- Encloses the spur gears between three wrist motors and a robot's forearm, and holds two of their bearings.
- Datum: rear face, against the motor carrier; z forward, in mm.
- Carrier: spigot Ø101.98, 6 long, with an O-ring 99.5 × 1.5 that seals in the case's bore; dowel Ø5 at radius 58.5, 210°.
- Forearm tube: faces the case at z 66, with a Ø104 bore.
- Six M5 screws on Ø117 run from carrier to tube, at 75, 105, 195, 225, 315 and 345°.
- Gears sweep Ø100 up to z 49.
- Main shaft bearing: 25 × 37 × 7, z 59 to 66; 400 N thrust either way. Ahead of it, a seal 28 × 38 × 7.
- Pinion bearing: 12 × 24 × 6 from z 56, at radius 35, 270°; 300 N radial, free to slide.
- The whole case passes a Ø132 opening.
- Grease must be renewable, through two Ø22 holes in the elbow housing round the case: z 14 at 330°, and z 36 at 90°. Quantity: 60 a year.

The main bearing, the seal and both spigot fits share one axis, so the case is turned from 6061. The pinion bearing's pocket is milled 35 mm off that axis.

The opening allows 132 mm and the gears need 100. An outside of 130 mm and a bore of 102 mm leave a 14 mm wall, which takes the M5 holes along its length and two M10 grease ports across it. A 10 mm spigot, 103.92 mm across, centres the case in the tube.

Thrust comes both ways. The main bearing is pressed in against a 2 mm shoulder, and a groove behind it takes a retaining ring. The seal sits beyond that shoulder.

The pinion bearing has a pocket 7 mm deep for its 6 mm width, so it can slide by 1 mm and never pushes the motor's own bearings endways. Sideways it cannot give, so the pocket's place is held from the Ø102 bore and the dowel hole, which put the motor in line with it.

CAD program (CadQuery, mm):

```python
"""Gear case. A shoulder and a ring hold the bearing of the main shaft (shaft 4) against thrust both ways; that of the axis 4 pinion floats in the floor.
The solid's rear face is at z 0. CASE_FLOOR, CASE_PORTS, WHEELS, CASE_SPACER_AT and CASE_BEARING_AT count from the motors' faces, which lie CARRIER_RIM (7) behind it."""

import math
import cadquery as cq

MID_FIT = 0.08
HOUSED = 0.02  # what a bearing's outer ring is larger than the seat that it is pressed into
LONG_FLOAT = 1
EDGE = 0.5
GREASE_PLUG = (10, 1, 8)
CLEAR = {5: 5.5}  # ISO 273, medium
BEARINGS = {61805: (25, 37, 7), 61901: (12, 24, 6)}
LIP_SEALS = {"case": (28, 38, 7)}  # shaft, seat, width
GENERATOR_RING_THICK = 1.2
CASE_CLIP_ROOT, CASE_CLIP_THICK = 39, 1.5
EXTENSION_SPIGOT, EXTENSION_BORES = 6, (104, 120)
WRIST_CENTRES = (42 + 28) / 2
WRIST_MOTORS_AT, WRIST_MOTOR_ANGLES = -79, {4: 270, 5: 30, 6: 150}
CARRIER_D = 130
CARRIER_RIM = 7
CASE_BORE, CASE_FLOOR, CASE_SPIGOT, CASE_PORTS = 102, 63, 10, ((21, 330), (43, 90))  # inlet and outlet, each behind a cap in the elbow: station, angle
PACK_CIRCLE, PACK_ANGLES = 117, (-45, 45)  # either side of each motor
PACK_BOLT_D = 5
CASE_DOWEL_D, CASE_DOWEL_LENGTH, CASE_DOWEL_PROUD, CASE_DOWEL_ANGLE = 5, 14, 6, 210  # it keeps motor 4 in line with its pinion's bearing
WHEELS = {4: (45, 17.8)}
CASE_SPACER = (27, 2)  # between the rear ring of shaft 4 and its bearing, it passes inside the ring of the gear case


def polar(radius, angle):
    return radius * math.cos(math.radians(angle)), radius * math.sin(math.radians(angle))


CASE_LENGTH = -WRIST_MOTORS_AT - EXTENSION_SPIGOT - CARRIER_RIM
CASE_SPACER_AT = sum(WHEELS[4]) + GENERATOR_RING_THICK
CASE_BEARING_AT = CASE_SPACER_AT + CASE_SPACER[1]

_, seat, width = BEARINGS[61805]
_, seal, seal_width = LIP_SEALS["case"]
room, shoulder, top = CASE_FLOOR - CARRIER_RIM, CASE_BEARING_AT + width - CARRIER_RIM, CASE_LENGTH + CASE_SPIGOT
lip = top - seal_width - 1

rim_r = CARRIER_D / 2
spigot_r = (EXTENSION_BORES[0] - MID_FIT) / 2
bore_r = CASE_BORE / 2
seat_r = (seat - HOUSED) / 2
lip_r = seat_r - 2
seal_r = seal / 2

# Half the section, with its outside corners chamfered
case = (
    cq.Workplane("XZ")
    .polyline([
        (rim_r - EDGE, 0), (rim_r, EDGE),
        (rim_r, CASE_LENGTH - EDGE), (rim_r - EDGE, CASE_LENGTH),
        (spigot_r, CASE_LENGTH),
        (spigot_r, top - EDGE), (spigot_r - EDGE, top),
        (seal_r + EDGE, top), (seal_r, top - EDGE),
        (seal_r, lip),
        (lip_r + EDGE, lip), (lip_r, lip - EDGE),
        (lip_r, shoulder + EDGE), (lip_r + EDGE, shoulder),
        (seat_r, shoulder),
        (seat_r, room + EDGE), (seat_r + EDGE, room),
        (bore_r, room),
        (bore_r, EDGE), (bore_r + EDGE, 0),
    ])
    .close()
    .revolve(360, (0, 0, 0), (0, 1, 0))
)

# Groove of the ring behind the bearing
clip_width = CASE_CLIP_THICK + 0.1
case = case.cut(
    cq.Workplane("XY", origin=(0, 0, CASE_BEARING_AT - CARRIER_RIM - clip_width))
    .circle(CASE_CLIP_ROOT / 2)
    .extrude(clip_width)
)

# Seat of the pinion's bearing in the floor, with a lead-in
_, stub_d, stub_width = BEARINGS[61901]
stub_face = cq.Workplane("XY", origin=(*polar(WRIST_CENTRES, WRIST_MOTOR_ANGLES[4]), room))
case = case.cut(stub_face.circle(stub_d / 2).extrude(stub_width + LONG_FLOAT))
case = case.cut(stub_face.circle(stub_d / 2 + EDGE).extrude(EDGE, taper=45))

# Dowel
case = case.cut(
    cq.Workplane("XY")
    .pushPoints([polar(PACK_CIRCLE / 2, CASE_DOWEL_ANGLE)])
    .circle(CASE_DOWEL_D / 2)
    .extrude(CASE_DOWEL_LENGTH - CASE_DOWEL_PROUD + 1)
)

# Bolts of the pack
case = case.cut(
    cq.Workplane("XY")
    .pushPoints([polar(PACK_CIRCLE / 2, a + b) for a in WRIST_MOTOR_ANGLES.values() for b in PACK_ANGLES])
    .circle(CLEAR[PACK_BOLT_D] / 2)
    .extrude(CASE_LENGTH)
)

# Grease ports
port_depth = (CARRIER_D - CASE_BORE) / 2 + 1
for z, angle in CASE_PORTS:
    case = case.cut(
        cq.Workplane("YZ", origin=(CARRIER_D / 2 - port_depth, 0, z - CARRIER_RIM))
        .circle(GREASE_PLUG[0] / 2)
        .extrude(port_depth)
        .rotate((0, 0, 0), (0, 0, 1), angle)
    )

result = case
```
